- Job: the foot between a sample changer's deck and its tower.
- Datum: lift screw's axis; z = 0 on the deck; +x to the rear.
- Below: M6 bolts come up at (-28, ±30) and (4, ±30). Dowels of 3 mm at (-12, ±30) must reach 4 mm down, through the 1.5 mm deck into a support of 2.5 mm steel sheet, which runs from x = -42 to x = 25.
- Above, at z = 14: an extruded tower, x = -13 to 57, 90 mm wide, with M4 threads at (-7.5, ±40.5) and (27.5, ±38) and dowel holes at (7.5, ±41).
- In front: an 80 mm wide sheet cover, held by M3 screws at y = ±29, z = 18 on a face at x = -40.5.
- Inside: a motor 42.3 mm square hangs down to z = 2, with leads leaving behind it.
- Liquid that runs into the tower must get out at the back.
- Loads, one at a time, on what the tower carries: 200 N down at x = -155; 100 N to the rear at z = 509.
- 400 a year.

Two bolt patterns, two dowel pairs and a hole for the motor meet in a block only 14 mm high, so it is milled from 6061 plate.

The M6 threads go right through, and bolts from below leave nothing visible. The tower's M4 screws also enter from below, with heads sunk 6 mm so that the plinth sits flat. Dowels pressed in at both faces put the tower in line with the support.

The window is 45 mm wide, 1.35 mm clear of the motor on each side, and runs back to x = 52.5 for the leads. A groove 30 mm wide and 3 mm deep under the back wall is the drain.

A rib 8 mm high stands on the front and gives the cover's screws their face. The outside flares by 3 mm toward the deck.

With 200 N on the head, tipping about the support's front edge pulls each rear bolt with 200 × 113 / 46 / 2 = 246 N at most. The 100 N to the rear is worse: tipping about the support's rear edge, it pulls each front bolt with 100 × 509 / 53 / 2 = 480 N at most, still little for M6.

CAD program (FreeCAD, mm):

```python
"""Plinth."""

import math
import FreeCAD as App
import Part
from FreeCAD import Vector

UP = Vector(0, 0, 1)
DOWN = Vector(0, 0, -1)
FRONT = Vector(-1, 0, 0)


def pair(x, y, z):
    return [Vector(x, -y, z), Vector(x, y, z)]


def moved(points, x=0.0, y=0.0, z=0.0):
    return [p + Vector(x, y, z) for p in points]


CLEAR = {3: 3.4, 4: 4.5, 5: 5.5, 6: 6.6}
SHEET = 1.5  # thickness of the front cover and of the deck
LOCATOR_D = 3
LOCATOR_L = 10
PEDESTAL_T = 2.5
PLINTH_H = 14
TOWER_FRONT = -42
SLOT_BACK = -13
TOWER_BACK = 57
TOWER_HALF = 45
FRONT_HALF = 40
PORT_AT, PROFILE_DOWEL_AT, PROFILE_DOWEL_OUT = pair(-7.5, 40.5, 0) + pair(27.5, 38, 0), pair(7.5, 41, 0), 4
PLINTH_FLARE, PLINTH_CORNER, PLINTH_RECESS = 3, 3, (8, 6)
PLINTH_WINDOW, PLINTH_RIB, PLINTH_BOLT_AT = (-22.5, 52.5, 22.5, 6), (6.5, 35, 8), pair(-28, 30, 0) + pair(4, 30, 0)
PLINTH_DOWEL_AT, PLINTH_DOWEL_OUT, PLINTH_DRAIN = pair(-12, 30, 0), SHEET + PEDESTAL_T, (30, 3)  # what runs into the tower leaves by the drain, at the back
FRONT_LOW_SCREWS = (29, 4)
PLINTH_FACE = TOWER_FRONT + SHEET
PLINTH_RIB_SCREW_AT = pair(PLINTH_FACE, FRONT_LOW_SCREWS[0], PLINTH_H + FRONT_LOW_SCREWS[1])


def outline(corners):
    """A polygon; a third number rounds that corner."""
    points = [Vector(x, y, 0) for x, y, r in corners]
    arcs = []
    for i, (x, y, r) in enumerate(corners):
        p = points[i]
        u = (points[i - 1] - p).normalize()
        v = (points[(i + 1) % len(points)] - p).normalize()
        half = u.getAngle(v) / 2
        reach = r / math.tan(half)
        middle = p + (u + v).normalize() * (r / math.sin(half) - r)
        arcs.append((p + u * reach, middle, p + v * reach))
    edges = []
    for i, arc in enumerate(arcs):
        edges.append(Part.Arc(*arc).toShape())
        edges.append(Part.LineSegment(arc[2], arcs[(i + 1) % len(arcs)][0]).toShape())
    return Part.Wire(edges)


def mirrored(half):
    """The corners of an outline that is symmetric about its first axis."""
    return half + [(x, -y, r) for x, y, r in half[::-1]]


def holes(points, way, d, depth):
    """Holes into a face that looks along way."""
    return [Part.makeCylinder(d / 2, depth, p, way * -1) for p in points]


def dowel_seats(points, way, out):
    """Reamed holes for dowels that stand out so far."""
    return holes(points, way, LOCATOR_D, LOCATOR_L - out + 0.5)


def oblong(x, y, r):
    return outline([(x[0], y[0], r), (x[1], y[0], r), (x[1], y[1], r), (x[0], y[1], r)])


def plinth_outline(flare=0):
    front, back, ramp = TOWER_FRONT - flare, TOWER_BACK + flare, SLOT_BACK - flare * math.tan(math.radians(22.5))
    narrow, wide, outer, inner = FRONT_HALF + flare, TOWER_HALF + flare, PLINTH_CORNER + flare, 2 * PLINTH_FLARE + 1 - flare
    return outline(mirrored([(front, -narrow, outer), (ramp - (wide - narrow), -narrow, inner), (ramp, -wide, outer), (back, -wide, outer)]))


def plinth_rib():
    return oblong((PLINTH_FACE, PLINTH_FACE + PLINTH_RIB[0]), (-PLINTH_RIB[1], PLINTH_RIB[1]), 1)


def plinth_window():
    x0, x1, half, corner = PLINTH_WINDOW
    return oblong((x0, x1), (-half, half), corner)


top = Vector(0, 0, PLINTH_H)
part = Part.makeLoft([plinth_outline(PLINTH_FLARE), plinth_outline().translated(top)], True, True)
rib = Part.Face(plinth_rib()).extrude(Vector(0, 0, PLINTH_RIB[2])).translated(top)
part = part.fuse(rib).removeSplitter()
part = part.cut(Part.Face(plinth_window()).extrude(top))
part = part.cut(holes(PLINTH_BOLT_AT, DOWN, 6, PLINTH_H))
part = part.cut(holes(PORT_AT, DOWN, CLEAR[4], PLINTH_H))
part = part.cut(holes(PORT_AT, DOWN, *PLINTH_RECESS))
part = part.cut(holes(PLINTH_RIB_SCREW_AT, FRONT, 3, PLINTH_RIB[0]))
part = part.cut(Part.makeBox(TOWER_BACK + PLINTH_FLARE, PLINTH_DRAIN[0], PLINTH_DRAIN[1], Vector(0, -PLINTH_DRAIN[0] / 2, 0)))
part = part.cut(dowel_seats(PLINTH_DOWEL_AT, DOWN, PLINTH_DOWEL_OUT))
part = part.cut(dowel_seats(moved(PROFILE_DOWEL_AT, z=PLINTH_H), UP, PROFILE_DOWEL_OUT))

result = part
Part.show(result)
```
